You are designing the front half of a piston for a 40 H8 tube. It seals both ways and holds a ring magnet that switches outside the tube must sense.

Datum: the front stop face. A plate closes the piston 17.5 mm behind it. The magnet, 38 × 28 × 5 mm and brittle, lies just ahead of that plate. The rod's tail is 11.97 mm and needs an O-ring of 1.5 mm cord; a 19.9 mm sleeve is clamped against the front face around it. The piston seal is 40 × 32 mm and 4 mm wide, with a 1.25 mm back-up ring on each side. A separate strip on the plate does the guiding.

The piston stops on a cover with a 21 mm mouth. A 3 mm oil hole in that cover, 14 mm off the axis, must stay open. Thrust is 4.4 kN, at 300 mm/s. 2,000 a year.

The magnet's field has to get out, so the part is turned from non-magnetic 303 bar. It is 39.5 mm across, 0.25 mm clear of the tube all round, since the strip guides it.

Only a hub of 24 mm, standing 0.5 mm proud, touches the cover. The oil hole starts 12.5 mm from the axis, so it stays 0.5 mm outside the hub, and returning oil reaches the rest of the face. The hub bears on π/4 × (24² − 21²) = 106 mm², which gives 41 MPa at full thrust.

The seal groove is 7.5 mm wide with a 32 mm root, for seal and back-up rings. At the rear a 27.8 mm seat, 5.2 mm long, carries the magnet. It is 0.2 mm longer than the magnet, so the clamping force passes the ring by. A recess 14.4 mm across and 3 mm deep takes the O-ring, and the sleeve shuts it.

CAD program (FreeCAD, mm):

```python
"""Piston 40."""

import FreeCAD as App
import Part
from FreeCAD import Vector

BORE = 40  # H8, honed
HUB_D = 24  # the piston's stop face
PISTON = 17.5
EDGE, BREAK = 0.5, 0.2  # lead-in chamfers, broken edges
SHORT_LEAD_IN = 1  # with a drop of EDGE, for the small O-rings
CORD_DEPTH, CORD_WIDTH = 1.2, 2  # the groove that squeezes the O-ring's cord by 20 to 25 %
TAIL_D = 12
PISTON_GAP = 0.5  # under the bore: room for the strip to wear, which the back-up rings bridge
HUB = 0.5  # height of the stop face
PISTON_SEAL_AT = 6.5
PISTON_GROOVE = 7.5
PISTON_SEAL_WALL = 4
PISTON_RECESS = SHORT_LEAD_IN + CORD_WIDTH
MAGNET = 5
MAGNET_WALL = 6
MAGNET_PLAY = 0.2
MAGNET_SEAT = MAGNET + MAGNET_PLAY  # the brittle ring stays out of the clamped stack


def make_piston():
    """The stop face stands proud, so that oil from the cover's 3 mm hole reaches the rest of the face."""
    outer = (BORE - PISTON_GAP) / 2
    seat = (BORE - 2 * MAGNET_WALL - MAGNET_PLAY) / 2
    recess = TAIL_D / 2 + CORD_DEPTH
    bore = TAIL_D / 2
    root = BORE / 2 - PISTON_SEAL_WALL
    groove_start = PISTON_SEAL_AT - PISTON_GROOVE / 2
    groove_end = PISTON_SEAL_AT + PISTON_GROOVE / 2

    # Half section: (x, radius)
    points = [
        (0, recess + EDGE),
        (0, HUB_D / 2),
        (HUB, HUB_D / 2),
        (HUB, outer - EDGE),
        (HUB + EDGE, outer),
        (groove_start - BREAK, outer),
        (groove_start, outer - BREAK),
        (groove_start, root),
        (groove_end, root),
        (groove_end, outer - BREAK),
        (groove_end + BREAK, outer),
        (PISTON - MAGNET_SEAT, outer),
        (PISTON - MAGNET_SEAT, seat),  # magnet seat
        (PISTON - EDGE, seat),
        (PISTON, seat - EDGE),
        (PISTON, bore),
        (PISTON_RECESS + BREAK, bore),
        (PISTON_RECESS, bore + BREAK),
        (PISTON_RECESS, recess),  # O-ring recess, shut by the sleeve
        (SHORT_LEAD_IN, recess),
    ]
    half = Part.Face(Part.makePolygon([Vector(x, r, 0) for x, r in points + points[:1]]))
    return half.revolve(Vector(0, 0, 0), Vector(1, 0, 0), 360)


result = make_piston()
Part.show(result)
```
